A drone's 6.3 kg battery, 178 × 110 mm in plan, stands on this floor and is lifted out upward. Datum: the battery's axis and its underside; x runs along the 178 mm side.

Four hanging bars carry the floor. Their inner faces are 126 mm apart in y, and they end 20 mm below the datum. Each has two M3 holes, 14 mm below the datum, at x = ±88 and ±96. Under each battery corner goes a shoe 3 mm thick, with an M3 screw at (±76.5, ±42.5) and a 3 mm peg at (±85.5, ±51.5).

A bought spring plunger on the -x side closes over the battery's foot. Its axis is 27 mm up, its seat 105 mm from the battery's axis, and its rivet nut needs an 11 mm hole. A 3 g landing puts 186 N on the floor. Wet, outdoors. 400 a year.

One folded sheet can do every job here: carry the shoes, screw to the bars and hold the plunger. I use 2 mm 5052-H32, which folds without cracking at an inner radius of its own thickness. It is laser cut, because 400 a year don't repay a press tool.

The top face lies 3 mm below the battery for the shoes. Both ends fold down 17 mm, flush with the ends of the bars. Their outer faces are 126 mm apart and fit between the bars, and eight M3 screws share the 186 N at 23 N each. These flanges also stiffen the edges beside the shoes.

The sides fold up 12 mm at x = ±105. On the plunger's side the fold grows into a tab 44 mm wide, with the 11 mm hole 30 mm above the floor. A window of 140 × 76 mm lets rinsing water out and saves weight between the shoes. Anodised.

The model, in build123d:

```python
"""Cage floor. z = 0 is the face that the battery's shoes stand on."""

import math
from build123d import *

CLEAR_M3 = 3.4
PLATE_T = 2
CROSS_BOLT_X = 92
CROSS_MID_Y = -129
CROSS_REAR_Y = -263
LATCH_NUT_D = 11
BATTERY_SIZE = (178, 110, 256)
BATTERY_LOW = 314
BATTERY_FOOT = 24
BATTERY_PLAY = 0.5
BAR_T = 8
FLOOR_HALF_W, FLOOR_HALF_L, FLOOR_SIDE, FLOOR_WINDOW = 100, (CROSS_MID_Y - CROSS_REAR_Y - BAR_T) / 2, (104, 12), (140, 76)
FLOOR_OUT, FLOOR_DROP, FLOOR_WINDOW_R = 105, 17, 15
CAGE_SCREW_Z, CAGE_SCREW_PITCH = 300, 8
SHOE_T = 3
SHOE_SCREW = -13
SHOE_PEG = -4
SHOE_PEG_HOLE = 3.2
FLOOR_Z, BATTERY_LATCH_Z, LATCH_TAB = BATTERY_LOW - SHOE_T, BATTERY_LOW + BATTERY_FOOT + 3, (44, 42, 10)
LOW = (Align.CENTER, Align.CENTER, Align.MIN)


def both_sides(points):
    """The points and their mirror images across x = 0."""
    return [(side * p[0], *p[1:]) for p in points for side in (1, -1)]


def whole(half):
    """A closed outline from its right half."""
    return [*half, *[(-p[0], *p[1:]) for p in reversed(half) if p[0]]]


def inset(corners, by):
    """The outline (x, y, radius) moved inward, counter-clockwise."""
    corners = [(*c, 0)[:3] for c in corners]
    if sum(a[0] * b[1] - a[1] * b[0] for a, b in zip(corners, corners[1:] + corners[:1])) < 0:
        corners.reverse()
    moved = []
    for before, here, after in zip(corners[-1:] + corners, corners, corners[1:] + corners[:1]):
        a, b = (Vector(here[:2]) - Vector(before[:2])).normalized(), (Vector(after[:2]) - Vector(here[:2])).normalized()
        shift = Vector(-a.Y - b.Y, a.X + b.X) * (by / (1 + a.dot(b)))
        moved.append((here[0] + shift.X, here[1] + shift.Y, here[2] and here[2] - math.copysign(1, a.cross(b).Z) * by))
    return moved


def outline(corners, by=0, on=Plane.XY):
    """A sketch through corners (x, y, radius), moved inward by a wall."""
    corners = inset(corners, by)
    with BuildSketch(mode=Mode.PRIVATE) as sketch:
        Polygon(*[c[:2] for c in corners], align=None)
        for x, y, radius in corners:
            if radius > 0:
                fillet(sketch.vertices().sort_by_distance((x, y, 0))[0], radius)
    return on * sketch.sketch.face()


def rod(start, way, d, length, mode=Mode.ADD):
    with Locations(Plane(start, z_dir=way)):
        Cylinder(d / 2, length, align=LOW, mode=mode)


def bore(start, way, d, length):
    rod(start, way, d, length, Mode.SUBTRACT)


X = Vector(1, 0, 0)
Y = Vector(0, 1, 0)


def upright_holes(places, d):
    with Locations(*places):
        Cylinder(d / 2, 200, mode=Mode.SUBTRACT)


def window(at, size, radius):
    with BuildSketch(mode=Mode.PRIVATE) as opening:
        with Locations(at):
            RectangleRounded(*size, radius)
    extrude(opening.sketch, 100, both=True, mode=Mode.SUBTRACT)


CAGE_SCREW_X = (-CAGE_SCREW_PITCH / 2, CAGE_SCREW_PITCH / 2)


def in_shoes(outward):
    """A point on the diagonal of each of the battery's four shoes, counter-clockwise."""
    x, y = [size / 2 + BATTERY_PLAY + outward for size in BATTERY_SIZE[:2]]
    return [(x, y), (-x, y), (-x, -y), (x, -y)]


def bent_strip(corners, on, width, thick=PLATE_T):
    """Sheet folded along a line of corners on its outer face, which turns left at each bend; the inner radius is its thickness."""
    inner = [(x, y) for x, y, _ in inset([*corners], thick)][1:-1]
    ends = [Vector(a) + (Vector(b) - Vector(a)).normalized().rotate(Axis.Z, turn) * thick for a, b, turn in ((corners[0], corners[1], 90), (corners[-1], corners[-2], -90))]
    section = [corners[0], *[(*c, 2 * thick) for c in corners[1:-1]], corners[-1], (ends[1].X, ends[1].Y), *[(*c, thick) for c in reversed(inner)], (ends[0].X, ends[0].Y)]
    extrude(outline(section, on=on), width / 2, both=True)


drop, (side_w, side_h), wide = -FLOOR_DROP, FLOOR_SIDE, FLOOR_OUT
with BuildPart() as floor:
    bent_strip([(FLOOR_HALF_L, drop), (FLOOR_HALF_L, 0), (-FLOOR_HALF_L, 0), (-FLOOR_HALF_L, drop)], Plane.YZ, 2 * FLOOR_HALF_W)
    bent_strip([(-wide, side_h), (-wide, -PLATE_T), (wide, -PLATE_T), (wide, side_h)], Plane.XZ, side_w)
    for x, in both_sides([(CROSS_BOLT_X + x,) for x in CAGE_SCREW_X]):
        bore((x, -FLOOR_HALF_L, CAGE_SCREW_Z - FLOOR_Z), Y, CLEAR_M3, 2 * FLOOR_HALF_L)
    extrude(outline(whole([(LATCH_TAB[0] / 2, side_h), (LATCH_TAB[0] / 2, *LATCH_TAB[1:])]), on=Plane.YZ.offset(-wide)), PLATE_T, dir=X)
    bore((-wide, 0, BATTERY_LATCH_Z - FLOOR_Z), X, LATCH_NUT_D, PLATE_T)
    upright_holes(in_shoes(SHOE_SCREW), CLEAR_M3)
    upright_holes(in_shoes(SHOE_PEG), SHOE_PEG_HOLE)
    window((0, 0), FLOOR_WINDOW, FLOOR_WINDOW_R)

result = floor.part
```
